A belt drive's countershaft runs in two 8 x 22 x 7 mm ball bearings, and this part holds them. It hangs under a mounting plate, which has a recess 37.5 mm across and 1.5 mm deep, an 18 mm hole in the middle for the shaft, and holes for three M3 screws from above on a 30 mm circle.

A shoulder on the shaft keeps the bearings 14 mm apart. The plate's rim can hold the upper bearing down if that bearing lies flush with the top of your part. The lower one needs its own support. Both pulleys sit above the plate, so the load overhangs: up to 700 N across the upper bearing and 430 N across the lower. The next thing below is the robot's base plate, 72 mm under the mounting plate. Dry, indoors; 150 a year.

An overhung belt load makes alignment the first concern, so one straight bore takes both bearings and is cut in the same chucking as the outside that locates the part.

The bore is 21.99 mm, a light press for the outer rings, and 28 mm deep: 7 + 14 + 7. The upper ring then ends flush with the top face, where the plate holds it. At the bottom a lip 3 mm thick with an 18 mm hole carries the lower ring.

The outside is 37.44 mm, 0.06 mm under the recess. The wall of 7.7 mm is there for the three M3 threads, which keep 2.5 mm of metal toward the bore and 2.2 mm toward the outside. They are 9 mm deep. Turned 6061-T6 is ample for 700 N, and the part is 31 mm long in all.

CAD program (build123d, mm):

```python
"""Countershaft housing."""

import math
from build123d import *

DOWN = (0, 0, -1)
PITCH = {1.6: 0.35, 2: 0.4, 2.5: 0.45, 3: 0.5, 4: 0.7, 5: 0.8, 6: 1, 8: 1.25}
LEAD_IN, PRESS = 0.4, 0.01  # chamfer on every seat, interference of a small bearing's outer ring


def polar(r, angle, z=0):
    return r * math.cos(math.radians(angle)), r * math.sin(math.radians(angle)), z


def circle_of(count, r, z=0, first=0):
    return [polar(r, first + 360 * k / count, z) for k in range(count)]


def at_height(points, z):
    return [(p[0], p[1], z) for p in points]


B608 = (8, 22, 7)
CARTRIDGE_L = 31
CARTRIDGE_D = 37.5
CARTRIDGE_SCREWS = circle_of(3, 15, first=90)
CARTRIDGE_OUTSIDE, CARTRIDGE_INSIDE = [(CARTRIDGE_D - 0.06, 0, CARTRIDGE_L)], [(18, 0, 3), (B608[1] - PRESS, 3, CARTRIDGE_L)]


def facing(point, way):
    return Location(Plane(origin=point, z_dir=way))


def boss(points, way, d, length, mode=Mode.ADD):
    with Locations(*[facing(p, way) for p in points]):
        Cylinder(d / 2, length, align=(Align.CENTER, Align.CENTER, Align.MIN), mode=mode)


def drill(points, way, d, depth):
    boss(points, way, d, depth, Mode.SUBTRACT)


def tap(points, way, thread, depth):
    """A blind tapped hole; its core runs on under the tap."""
    drill(points, way, thread, depth)
    drill(points, way, thread - PITCH[thread], depth + 2 * PITCH[thread])


def contour(steps, side=1, edge=LEAD_IN):
    """(radius, z) along turned steps, with their sharp edges chamfered; side is -1 for a bore."""
    points = []
    for k, (d, z0, z1) in enumerate(steps):
        r, c = d / 2, min(edge, (z1 - z0) / 4)
        before, after = (not 0 <= n < len(steps) or side * (d - steps[n][0]) > 0 for n in (k - 1, k + 1))
        points += [(r - side * c, z0), (r, z0 + c)] if before else [(r, z0)]
        points += [(r, z1 - c), (r - side * c, z1)] if after else [(r, z1)]
    return points


def half_section(outside, inside=None, edge=LEAD_IN):
    bore = contour(inside, -1, edge) if inside else [(0, outside[0][1]), (0, outside[-1][2])]
    with BuildSketch(Plane.XZ) as section:
        Polygon(*contour(outside, 1, edge), *reversed(bore), align=None)
    return section.sketch


with BuildPart() as housing:
    revolve(half_section(CARTRIDGE_OUTSIDE, CARTRIDGE_INSIDE), Axis.Z)
    tap(at_height(CARTRIDGE_SCREWS, CARTRIDGE_L), DOWN, 3, 9)

result = housing.part
```
